- Right side of the slider that moves a picker's folding arm; 300 a year.
- Datum: the arm's pivot axis; x forward, z up, y from the middle.
- Arm: steel cheek with its inner face at y = 57. Its 15 mm pin turns in a 6002 bearing (32 x 9) in this part, with up to 1.4 kN.
- Slider block: side face at y = 35, x = −22 to −3, z = −111 to −11.
- Carriage plate: front face at x = −83, z = 2 to 116.
- Parallel link: shoulder screw with M8 thread at x = −63, z = 89; inner face at y = 48, load 1.05 kN.
- Stop finger: foot seated at y = 47, x = −20 to −8, z = −109 to −36. Blows of 1.55 kN, up or down, 97 mm further out.
- Magnet carrier: y to 35, x = −93 to −23, z = −98 to −6. It floats 0.6 mm and must not touch.

Its neighbours lie on two faces and one edge, which suits a plate milled from 6061-T6. It is 12 mm thick, from y = 35 to 47.

The arm's bearing should stand close to the arm. A boss, 42 mm across and 8 high, brings its face to y = 55, 2 mm from the arm's cheek. The pin's overhang, from mid-cheek to mid-bearing, is then 8 mm. Flush in the plate it would be 16, with twice the bending. The seat is 9 deep and 0.02 under 32 mm, with a 27 mm hole behind it as the shoulder.

Behind the carrier's front the inner face is relieved 1.5 mm, so the floating carrier stays clear.

Two 5 mm dowel holes and three for M6 join cheek and block; the finger uses the same screw line, so its blows pass through to the block. Three M5 threads in the rear edge take the carriage plate. Round holes of 17 and 24 mm save weight. The two 6.6 mm holes at x = 3 lie ahead of the block and take no screw; they can be left out.

The part in CadQuery (millimetres):

```python
"""Right cheek."""

import cadquery as cq

LINK_AT = (-63, 89)  # the parallelogram's short side
FINGER_X = -14
DRIVE_X = -58
CARRIER_HALF = 35
CHEEK_IN, CHEEK_OUT, CHEEK_REAR, CHEEK_LOW = 35, 47, -83, -111
CARRIER_FACE = DRIVE_X + CARRIER_HALF
RELIEF_Y, RELIEF_FRONT, RELIEF_TOP = CARRIER_HALF + 1.5, CARRIER_FACE + 1, 2  # the carrier's room in the cheeks
CHEEK_SCREWS = (-44, -73, -101)
CHEEK_DOWELS, PLATE_SCREWS = [(-16, -58), (FINGER_X, -87)], (14, 43, 74)
CHEEK_MID = (CHEEK_IN + CHEEK_OUT) / 2
BEARING_Y, BEARING_W, BEARING_BOSS = 46, 9, 42  # the bearing stands next to the arm's cheek, in a boss
THREAD = {3: (0.5, 3.4, 6.5), 4: (0.7, 4.5, 8), 5: (0.8, 5.5, 9.5), 6: (1, 6.6, 11), 8: (1.25, 9, 15), 16: (2, 17.5, 26)}
PRESS, SLIP = 0.02, 0.03  # seats of bought pins and outer rings are reamed or bored so much under (N7) or over (E7)


def side(y):
    """A sketch in x and z at that y; it extrudes toward -y."""
    return cq.Workplane("XZ", origin=(0, y, 0))


def profile(*corners):
    """A polygon as a sketch; a third number rounds that corner."""
    sketch = cq.Sketch().polygon([corner[:2] for corner in corners + corners[:1]])
    for x, y, radius in (corner for corner in corners if len(corner) == 3):
        sketch = sketch.vertices(cq.selectors.NearestToPointSelector((x, y, 0))).fillet(radius).reset()
    return sketch


def tapped(body, plane, points, m, depth):
    """A blind thread along the plane's normal, drilled three pitches deeper."""
    pitch = THREAD[m][0]
    body = body.cut(plane.pushPoints(points).circle(m / 2).extrude(depth))
    return body.cut(plane.pushPoints(points).circle((m - pitch) / 2).extrude(depth + 3 * pitch))


def make_right_cheek():
    t, face = CHEEK_OUT - CHEEK_IN, BEARING_Y + BEARING_W
    outline = profile((12, CHEEK_LOW, 2), (12, -26, 8), (24, -12, 12), (24, 24, 23), (-45, 24, 8), (-45, 100), (-54, 109), (-74, 109), (CHEEK_REAR, 100), (CHEEK_REAR, 5),
                      (-43, -45), (-30, -45, 7), (-30, CHEEK_LOW, 2))
    openings = (
        side(CHEEK_OUT)
        .pushPoints([(0, -37), (0, -66), (LINK_AT[0], 28), (LINK_AT[0], 58)]).circle(17 / 2)
        .pushPoints([(-43, 0)]).circle(24 / 2)
        .pushPoints([(0, 0)]).circle(27 / 2)
        .pushPoints([LINK_AT]).circle(8 / 2)
        .pushPoints([(3, -86), (3, -101)] + [(FINGER_X, z) for z in CHEEK_SCREWS]).circle(THREAD[6][1] / 2)
        .extrude(t)
    )
    relief = profile((RELIEF_FRONT, CHEEK_LOW), (RELIEF_FRONT, RELIEF_TOP, 6.5), (CHEEK_REAR, RELIEF_TOP), (CHEEK_REAR, CHEEK_LOW))
    cheek = (
        side(CHEEK_OUT).placeSketch(outline).extrude(t)
        .cut(openings)
        .cut(side(RELIEF_Y).placeSketch(relief).extrude(RELIEF_Y - CHEEK_IN))
        .union(side(face).circle(BEARING_BOSS / 2).extrude(face - CHEEK_OUT))
        .cut(side(face).circle((32 - PRESS) / 2).extrude(BEARING_W))
    )
    cheek = cheek.faces(">Y").edges(cq.selectors.RadiusNthSelector(0)).chamfer(0.5)
    cheek = cheek.copyWorkplane(side(CHEEK_IN)).pushPoints(CHEEK_DOWELS).cskHole(5 + SLIP, 5 + SLIP + 2 * 0.3, 90, t)
    rear = cq.Workplane("YZ", origin=(CHEEK_REAR, 0, 0))
    return tapped(cheek, rear, [(CHEEK_MID, z) for z in PLATE_SCREWS], 5, 11.5)


result = make_right_cheek()
```
